Please design the shield that keeps stones inside a mower deck where the side skirt has an opening. There are two to a machine, 600 a year.

Take the crankshaft's axis and the deck's top as datum. Knife tips sweep a radius of 275 mm, about 100 mm below the datum, at up to 86 m/s. The skirt's inner face is 288 mm from the axis. It is 4 mm sheet, bent down from the 4 mm deck with an inside radius of 5, and ends 112 mm below the datum. Its opening is centred on the crankshaft, about 257 mm wide at the bottom edge and 48 high. Keep 10 mm from the tips. The shield lives in wet clippings and is never removed.

Between the tips at 275 and the skirt at 288 there are 13 mm. With 10 kept free, 3 mm of sheet is left, so I use 3 mm S235, which welds readily to the deck.

A rolled curve isn't needed. Three flats, with two bends of 24 degrees, all touch the same circle, so the gap is never under 10 mm. The middle flat lies against the skirt. The wings are 120 mm long and end 170 mm to each side of the axis, some 40 mm past the opening.

The skirt's bend would foul a straight top edge. The middle therefore stops 10 mm below the deck's top, and only the last 70 mm of each wing rises to the deck's underside, where it is welded. The bottom edge is level with the skirt's.

CAD program (build123d, mm):

```python
"""Baffle. Stands between the knives and an arch, and follows their circle; the origin is on the crankshaft."""

import math
from build123d import *

CUT_WIDTH = 550
DECK_T = 4
DECK_R = 5
SKIRT = 112
BAFFLE_T, BAFFLE_ANGLE, BAFFLE_WING, BAFFLE_TAB, TIP_GAP = 3, 24, 120, 70, 10  # behind each arch


def strip(points, t, r):
    """The section of a sheet t thick whose middle follows the points, with bends of inside radius r."""
    corners = [Vector(*p) for p in points]
    ways = [(b - a).normalized() for a, b in zip(corners, corners[1:])]
    lefts = [Vector(-w.Y, w.X) for w in ways]
    with BuildSketch() as section:
        with BuildLine():
            for side in (t / 2, -t / 2):
                last = corners[0] + lefts[0] * side
                for p, u, v, m, n in zip(corners[1:], ways, ways[1:], lefts, lefts[1:]):
                    back = (r + t / 2) * math.tan(math.radians(u.get_angle(v)) / 2)
                    start, end = p - u * back + m * side, p + v * back + n * side
                    Line(last, start)
                    TangentArc(start, end, tangent=u)
                    last = end
                Line(last, corners[-1] + lefts[-1] * side)
            for p, n in ((corners[0], lefts[0]), (corners[-1], lefts[-1])):
                Line(p + n * t / 2, p - n * t / 2)
        make_face()
    return section.sketch


def outline(*corners):
    """A polygon; a corner's third number is its radius."""
    with BuildSketch() as shape:
        with BuildLine():
            Polyline(*[c[:2] for c in corners], close=True)
        make_face()
        for x, y, r in (c for c in corners if len(c) == 3):
            fillet(shape.vertices().sort_by_distance((x, y, 0))[0], r)
    return shape.sketch


def polar(r, degrees):
    return r * math.cos(math.radians(degrees)), r * math.sin(math.radians(degrees))


t, y, top = BAFFLE_T, CUT_WIDTH / 2 + TIP_GAP + BAFFLE_T / 2, -DECK_T - DECK_R - 1
knee, (run, fall) = y * math.tan(math.radians(BAFFLE_ANGLE / 2)), polar(BAFFLE_WING, BAFFLE_ANGLE)
with BuildPart() as baffle:
    extrude(Plane.XY.offset(-DECK_T) * strip([(-knee - run, y - fall), (-knee, y), (knee, y), (knee + run, y - fall)], t, t), amount=SKIRT - DECK_T, dir=(0, 0, -1))
    for side in (-1, 1):  # between the wings it passes under the skirt's bend
        wing = Plane(origin=(side * knee, y, 0), x_dir=(side * run, -fall, 0), z_dir=(-fall, -side * run, 0))
        extrude(wing * outline((-2 * knee, top), (BAFFLE_WING - BAFFLE_TAB, top), (BAFFLE_WING - BAFFLE_TAB, 0), (-2 * knee, 0)), amount=BAFFLE_WING, both=True, mode=Mode.SUBTRACT)

result = baffle.part
```
